- Holds the loose pump handle of a small hand-pumped hydraulic press and passes the hand's push into the pump lever.
- Datum: the plunger's pin, at the front of the lever's yoke. The rear pin is 22 mm behind it.
- Yoke: folded from 2 mm steel, with ears 12.6 mm apart inside. Their straight top edges lie 16.1 mm above the pins, and the front web's top 14.5 mm. It runs from 13 mm ahead of the datum to 32 mm behind.
- Handle: 20 mm round bar, pushed in from the front and pulled out by hand. Its axis lies 28 mm above the pins and parallel to their line. Its inner end must stop 27 mm behind the datum.
- Room: the oil reservoir's side is 15 mm from the handle's axis.
- Load: at worst 470 N down, 353 mm ahead of the datum. The lever swings through 43°.
- Damp, unheated workshops, with oil about.
- 4,000 a year.

The handle needs a stop and a long grip, in little room beside the reservoir. I use heavy S355 tube, 27 x 4.5 mm, sawn 61 mm long. Its radius of 13.5 mm leaves 1.5 mm to the reservoir, and it nests on the edges of the yoke's ears, where it is welded and then painted.

A 20.5 mm drill goes in 56 mm from the front. The tube's own 18 mm bore is left behind it as a shoulder, which stops the 20 mm bar with no extra piece.

The mouth stands 16 mm ahead of the yoke to lengthen the grip. The hand is 380 mm from the bar's inner end, so the mouth takes 470 x 380 / 56 = 3.2 kN. Cut off level with the yoke, it would grip 40 mm and take 4.5 kN. The 3.25 mm wall left by the drill is ample: 3,200 N x 16 mm / 1,290 mm³ = 40 MPa where the tube leaves the yoke.

The model, in CadQuery:

```python
"""Socket. The origin is the centre of its mouth, 29 mm ahead of the plunger's pin and 28 mm above it; z runs to the rear."""

from math import radians, tan
import cadquery as cq

pivot_pitch = 22
socket_d = 27
socket_wall = 4.5
socket_nose = 29
socket_bore, socket_depth = 20.5, 56  # drilled to a shoulder that stops the handle
ear_r = 10
yoke_rear = pivot_pitch + ear_r


def point_len(d):
    """Length of the point of a 118 degree drill."""
    return d / 2 / tan(radians(59))


def drilled(d, depth):
    """What a drill takes away; depth is to the end of the full diameter."""
    return (
        cq.Workplane("XZ")
        .polyline([(0, -1), (d / 2, -1), (d / 2, depth), (0, depth + point_len(d))])
        .close()
        .revolve(360, (0, 0, 0), (0, 1, 0))
    )


def tube(outside, inside, length):
    return cq.Workplane("XY").circle(outside / 2).circle(inside / 2).extrude(length)


socket = tube(socket_d, socket_d - 2 * socket_wall, socket_nose + yoke_rear).cut(
    drilled(socket_bore, socket_depth)
)

result = socket
```
